This box houses one exoskeleton leg's motor electronics on the flat outer face of an aluminium arm. Datum: that face, x = 0 outward; y = 0 at the hip axis, rearward; z = 0 at the arm's mid-height. M4 threads are at y = −20 and 40, z = 6.

Room: x to 60 including lid, z from −90 to 37, y from −120 to 56.

Inside go two driver boards, 100 × 58 mm, stacked 20 mm apart, with holes 92 × 48 mm; and a junction board, 100 × 26 mm, with two holes 92 mm apart. The boards make heat, and there is no fan. The lid, a separate part 3 mm thick, has twelve upright slots, 50 × 3 mm.

Forward: six M12 panel sockets with M16 × 1 necks, whose plugs are 20 mm across. Rearward: two cable bushings, one for a flatted hole 15.9 × 14.3 mm in walls up to 3.2 mm, one for 8 × 7.3 mm in walls up to 1.6 mm. Make 5 a year.

Five housings a year, with openings on four sides and bosses at three heights, rule out a mould. I sinter it from PA12 powder, which needs no tool and no draft.

The box is 154 × 97 mm and 53 mm deep, with 3 mm walls. That leaves 7 mm outward for the lid and its screw heads. Its floor lies on the arm, held by two M4 screws from inside.

The first driver board stands on four bosses, 7 mm from the arm's face, and carries the second. The junction board lies above them on two bosses. All bosses, and four more for the lid, have 4 mm holes for M3 heat-set inserts.

The sockets stand in two columns at 25 mm pitch, which leaves 5 mm between plugs. A 3 mm wall suits the large bushing but not the small one, so the wall is recessed to 1.4 mm there. Twelve slots in the bottom let cool air in, and the lid's slots let the warm air out.

CAD program (CadQuery, mm):

```python
"""Left driver case. Holds a leg's two drivers and their junction board. Its floor lies on the side arm, x = 0."""

import cadquery as cq

CLEAR = {3: 3.4, 4: 4.5, 5: 5.5, 6: 6.6, 8: 9, 10: 11}
BUSHING = {
    "sensor": dict(cord=3.8, hole=8, flats=7.3, panel=1.6, head=11, head_t=4.8, length=12),
    "encoder": dict(cord=5, hole=10, flats=9, panel=2, head=13, head_t=5.6, length=14),
    "motor": dict(cord=6.8, hole=12, flats=10.8, panel=2.4, head=15, head_t=6.4, length=16),
    "trunk": dict(cord=9.2, hole=15.9, flats=14.3, panel=3.2, head=18.9, head_t=8, length=20),
}
CASE_W, CASE_BOTTOM, CASE_TOP, CASE_WALL, CASE_R = 53, -62, 35, 3, 6
CASE_FRONT, CASE_REAR, CASE_SCREWS = -104, 50, ((-20, 6), (40, 6))
CASE_Y = (CASE_FRONT + CASE_REAR) / 2
CASE_MID = (CASE_BOTTOM + CASE_TOP) / 2
CASE_L, CASE_H, CASE_VENTS = CASE_REAR - CASE_FRONT, CASE_TOP - CASE_BOTTOM, 12
LID_BOLTS = (CASE_L - 2 * CASE_R, CASE_H - 2 * CASE_R)
DRIVER_BOLTS = (92, 48)
DRIVER_X = 7
DRIVER_Y = -22
DRIVER_Z = -29
JUNCTION_BOLTS = 92
JUNCTION_AT = (10, -16, 16)
PORT_X, PORT_Z = (16, 41), {"motor": -38, "encoder": -13, "sensor": 12}  # M12 sockets of the knee driver and the hip driver
REAR_PORTS = {"trunk": (16, -46), "sensor": (34, -46)}  # the trunk, and the stop button's cable, which is as thick as a sensor's
PANEL_HOLE = 16.2


def add_posts(body, top, grid, depth):
    """Drilled posts on a grid, from their top centre down towards the floor."""
    posts = cq.Workplane("YZ", origin=top).rarray(*grid).circle(4.5).extrude(-depth)
    holes = cq.Workplane("YZ", origin=top).rarray(*grid).circle((3 + 1) / 2).extrude(-depth)
    return body.union(posts).cut(holes)


def double_d(place, d, flats, depth):
    """A round hole with two flats, which keep a bushing from turning."""
    flat = cq.Workplane("XZ", origin=place).rect(d + 1, flats).extrude(depth)
    return cq.Workplane("XZ", origin=place).circle(d / 2).extrude(depth).intersect(flat)


case = (
    cq.Workplane("YZ", origin=(0, CASE_Y, CASE_MID))
    .rect(CASE_L, CASE_H)
    .extrude(CASE_W)
    .edges("|X")
    .fillet(CASE_R)
    .faces(">X")
    .shell(-CASE_WALL)
)

case = add_posts(case, (CASE_W, CASE_Y, CASE_MID), (*LID_BOLTS, 2, 2), 12)
case = add_posts(case, (DRIVER_X, DRIVER_Y, DRIVER_Z), (*DRIVER_BOLTS, 2, 2), DRIVER_X)
case = add_posts(case, JUNCTION_AT, (JUNCTION_BOLTS, 1, 2, 1), JUNCTION_AT[0])

case = case.cut(cq.Workplane("YZ").pushPoints(CASE_SCREWS).circle(CLEAR[4] / 2).extrude(CASE_WALL))
case = case.cut(
    cq.Workplane("XZ", origin=(0, CASE_FRONT, 0))
    .pushPoints([(x, z) for x in PORT_X for z in PORT_Z.values()])
    .circle(PANEL_HOLE / 2)
    .extrude(-CASE_WALL)
)

for kind, (x, z) in REAR_PORTS.items():
    case = case.cut(double_d((x, CASE_REAR, z), BUSHING[kind]["hole"], BUSHING[kind]["flats"], CASE_WALL))
x, z = REAR_PORTS["sensor"]
case = case.cut(
    cq.Workplane("XZ", origin=(x, CASE_REAR - CASE_WALL, z))
    .circle((BUSHING["sensor"]["hole"] + 3) / 2)
    .extrude(-(CASE_WALL - BUSHING["sensor"]["panel"] + 0.2))  # the wall is thinned for the bushing
)

vents = (
    cq.Workplane("XY", origin=(CASE_W / 2, CASE_Y, CASE_BOTTOM))
    .rarray(1, 10, 1, CASE_VENTS)
    .slot2D(36, 3)
    .extrude(CASE_WALL)
)
case = case.cut(vents)

result = case
```
